- Trailing arm that rests a measuring wheel on a conveyor belt, so that an encoder can count the belt's travel.
- Datum: the pivot axis. There a plastic flanged bush, 12 outside and 10 long with its 1 mm flange, turns on a fixed screw.
- The encoder's axis is 120 from the pivot and parallel to it. Its body is 44 across, with a 20 pilot and three M3 threads on a circle of 30.
- Encoder, shaft and wheel weigh 0.265 kg together.
- The wheel should press on the belt with 3 to 4 N, with nothing to adjust.
- It swings a few degrees as the belt rises and falls. 150 a year.

The simplest steady force is weight, so I use no spring and let the arm supply what is missing. Encoder and wheel give 0.265 × 9.81 = 2.6 N. An 8 mm aluminium plate, 169 x 54, weighs about 0.18 kg with its centre roughly halfway out, and adds 0.9 N. Together that is 3.5 N.

The 54 width also backs the 44 encoder all round. The plate is laser-cut, with the encoder's end rounded.

The pivot hole is cut small and reamed to 12 H7, 12.000 to 12.018. A plastic bush is moulded oversize for such a hole, so it presses in and stays; a hole of 11.98 would be 0.02 too small, and close the bush's bore toward the screw. 8 of plate leaves about 1 of its sleeve standing out on the side away from its flange. The encoder's pilot sits in a 20.2 hole with three 3.4 screw holes round it.

CAD program (OpenSCAD, mm):

```openscad
// Wheel arm. Trails freely: its weight and the encoder's hold the wheel on the belt with 3.5 N.

$fn = 96;

CLEAR_3 = 3.4;
TOOL_T = 8;
WHEEL_ARM = 120;
WHEEL_ARM_H = 54;
ENCODER_PCD = 30;
FLANGED_BUSH_OD = 12;  // housing bore

TAIL = 22;
TAIL_R = 6;
NOSE_R = WHEEL_ARM_H / 2 - 1;

eps = 0.01;

module bore(d) {
    translate([0, 0, -eps])
        cylinder(d = d, h = TOOL_T + 2 * eps);
}

module outline() {
    hull()
        for (side = [-1, 1]) {
            translate([-TAIL + TAIL_R, side * (WHEEL_ARM_H / 2 - TAIL_R)])
                circle(r = TAIL_R);
            translate([WHEEL_ARM + WHEEL_ARM_H / 2 - NOSE_R, side * (WHEEL_ARM_H / 2 - NOSE_R)])
                circle(r = NOSE_R);
        }
}

difference() {
    linear_extrude(height = TOOL_T)
        outline();

    bore(FLANGED_BUSH_OD);  // reamed to H7; the bush is oversize for it

    translate([WHEEL_ARM, 0, 0]) {
        bore(20.2);
        for (k = [0:2])
            rotate([0, 0, 360 * k / 3])
                translate([ENCODER_PCD / 2, 0, 0])
                    bore(CLEAR_3);
    }
}
```
